A wire feeder rides on a robot's elbow, and your part carries it. Datum: the seat's top face on its centre line, at the elbow axis; x forward.

The seat is an insulating sheet, 116 mm wide, from x -345 to -80. Four M8 screws come through it at x -108 and -310, y ±25. They wear insulating bushes with a 10 mm neck and an 18 mm head, because the feeder is live with the welding voltage and the robot is earthed.

The feeder's own feet are 114 mm wide over their side faces. Each side has two M10 threads, at x -142 and -229, 24 mm above the seat. The feeder's underside is 73 mm above the seat. In fast moves it pulls with 200 N in any direction, at 149 mm height. Build rate: 1,000 a year.

The feeder's threads face sideways and the seat's screws point down, so a channel joins them directly. It is laser-cut from 3 mm S235 and folded twice. The cheeks stand 115 ±0.5 mm apart inside, for the feeder's feet to drop between them, and four M10 bolts go in from the sides. The feet are 114 mm wide, and with 0.1 mm of powder on each cheek a channel of 114 mm is 0.2 mm too tight. At 115 mm the feet have 0.8 mm to spare, or 0.3 mm in the narrowest channel; the bolts then draw the cheeks against them.

The cheeks are 60 mm high, which leaves 13 mm below the feeder, and slope down at the front. The channel is 260 mm long, to take in both pairs of M8 screws.

The floor's holes are 11 mm, not the usual 9 for M8, because the bushes' 10 mm necks must pass through them and keep the steel off the screws. A side pull of 200 N at 149 mm makes 30 N m, or 300 N at each of two screws over their 50 mm spacing. Each cheek also has four long slots. The part is deburred and powder coated.

The model, in build123d:

```python
"""Slotted bracket. The origin is on the elbow axis, 111 mm below the seat's top face."""

import math
from collections import namedtuple
from build123d import *

X, Y, Z = Vector(1, 0, 0), Vector(0, 1, 0), Vector(0, 0, 1)
CLEARANCE = {4: 4.5, 5: 5.5, 6: 6.6, 8: 9, 10: 11, 12: 13.5, 16: 17.5, 20: 22}
Bolts = namedtuple("Bolts", "spots way d length grip standard", defaults=["ISO4762"])


def grid_of(xs, ys, zs):
    return [Vector(x, y, z) for x in xs for y in ys for z in zs]


CARRIER_SEAT = 104
CARRIER_SHEET = 4
CARRIER_BACK = -345
CARRIER_WIDTH = 120
SLOTTED_FRONT, SLOTTED_HEIGHT, SLOTTED_SHEET = -85, 54, 3
FEET_PLAY = 1  # the cheeks stand this much wider inside than the feeder's feet, for the powder and the folding
BRACKET_SLOTS = [(-186, 16, 54, 12), (-288, 18, 84, 10), (-192, 40, 34, 7), (-266, 40, 34, 7)]  # x, height, length, width
CARRIER_TOP = CARRIER_SEAT + CARRIER_SHEET
LAMINATE, SHOULDER_BUSH = 3, (10, 18, 2)  # they part the feeder from the arm's earth: the plate; the bush's neck, head and its thickness
SLOTTED_SEAT = CARRIER_TOP + LAMINATE
SLOTTED_BOLTS = Bolts(grid_of((-108, -310), (-25, 25), [CARRIER_SEAT]), Z, 8, 25, CARRIER_SHEET + LAMINATE + SLOTTED_SHEET + SHOULDER_BUSH[2])
FEEDER_BOLTS = [Bolts(grid_of((-142, -229), [side * (CARRIER_WIDTH / 2 - SLOTTED_SHEET)], [135]), Y * side, 10, 20, SLOTTED_SHEET, "ISO4017") for side in (1, -1)]
FEATURES = []


def note(kind, **sizes):
    FEATURES.append({"kind": kind, **sizes})


def outline(corners, radius=0):
    """A closed polygon in space, its corners rounded by one radius or by one each."""
    points, arcs = [Vector(p) for p in corners], []
    if not radius:
        return Wire.make_polygon(points)
    for a, b, c, r in zip([points[-1], *points], points, [*points[1:], points[0]], radius if isinstance(radius, (tuple, list)) else [radius] * len(points)):
        u, v = (a - b).normalized(), (c - b).normalized()
        half = math.radians(u.get_angle(v)) / 2
        arcs.append((b + u * (r / math.tan(half)), b + (u + v).normalized() * (r / math.sin(half) - r), b + v * (r / math.tan(half))))
    return Wire([edge for arc, after in zip(arcs, [*arcs[1:], arcs[0]]) for edge in (Edge.make_three_point_arc(*arc), Edge.make_line(arc[2], after[0]))])


def oblong(u0, u1, v0, v1):
    return [(u0, v0), (u1, v0), (u1, v1), (u0, v1)]


def at_y(y, corners):
    return [Vector(x, y, z) for x, z in corners]


def plate(sketch, plane, thickness):
    """The flat face of a sheet metal piece; its flanges fold toward the plane's normal."""
    note("plate", sketch=sketch, plane=plane, thickness=thickness)
    add(Solid.extrude(plane * sketch.face(), plane.z_dir * thickness))


def flange(sketch, plane, thickness, at, heading, angle=90, radius=None):
    """A flange whose bend starts at a point of the flat face; the sketch's y runs on along heading."""
    radius = radius or thickness
    root = sketch.edges().filter_by(Axis.X).sort_by(Axis.Y)[0].bounding_box()
    note("flange", sketch=sketch, at=at, heading=heading, angle=angle, radius=radius, span=(root.min.X, root.max.X))
    hinge, place = Axis((0, 0, thickness + radius), X), plane.location * Pos(*at) * Rot(0, 0, heading - 90)
    add(place * Solid.revolve(Face(outline(at_y(0, oblong(root.min.X, root.max.X, 0, thickness)))), angle, hinge))
    add(place * Solid.extrude(sketch.face(), Z * thickness).rotate(hinge, angle))


def pierced(plane, *sets):
    """Clearance holes in the sketch of a sheet that lies on plane."""
    for bolts in sets:
        with Locations([tuple(plane.to_local_coords(p))[:2] for p in bolts.spots]):
            Circle(CLEARANCE[bolts.d] / 2, mode=Mode.SUBTRACT)


plane, half = Plane.XY.offset(SLOTTED_SEAT), (CARRIER_WIDTH + FEET_PLAY) / 2 - 2 * SLOTTED_SHEET
edge = [(CARRIER_BACK, 0), (SLOTTED_FRONT, 0), (SLOTTED_FRONT, 12), (SLOTTED_FRONT - 45, SLOTTED_HEIGHT), (CARRIER_BACK, SLOTTED_HEIGHT)]
level = FEEDER_BOLTS[0].spots[0].Z - SLOTTED_SEAT - 2 * SLOTTED_SHEET
with BuildSketch() as web:
    Polygon(*oblong(CARRIER_BACK, SLOTTED_FRONT, -half, half), align=None)
    pierced(plane, SLOTTED_BOLTS._replace(d=SHOULDER_BUSH[0]))
cheeks = {}
for side in (1, -1):
    with BuildSketch() as cheeks[side]:
        Polygon(*[(side * x, v) for x, v in edge][::side], align=None)
        with Locations([(side * p.X, level) for p in FEEDER_BOLTS[0].spots]):
            Circle(CLEARANCE[FEEDER_BOLTS[0].d] / 2, mode=Mode.SUBTRACT)
        for x, v, length, width in BRACKET_SLOTS:
            with Locations((side * x, v)):
                SlotOverall(length, width, mode=Mode.SUBTRACT)
with BuildPart() as bracket:
    plate(web.sketch, plane, SLOTTED_SHEET)
    for side in (1, -1):
        flange(cheeks[side].sketch, plane, SLOTTED_SHEET, (0, side * half), 90 * side)

result = bracket.part
```
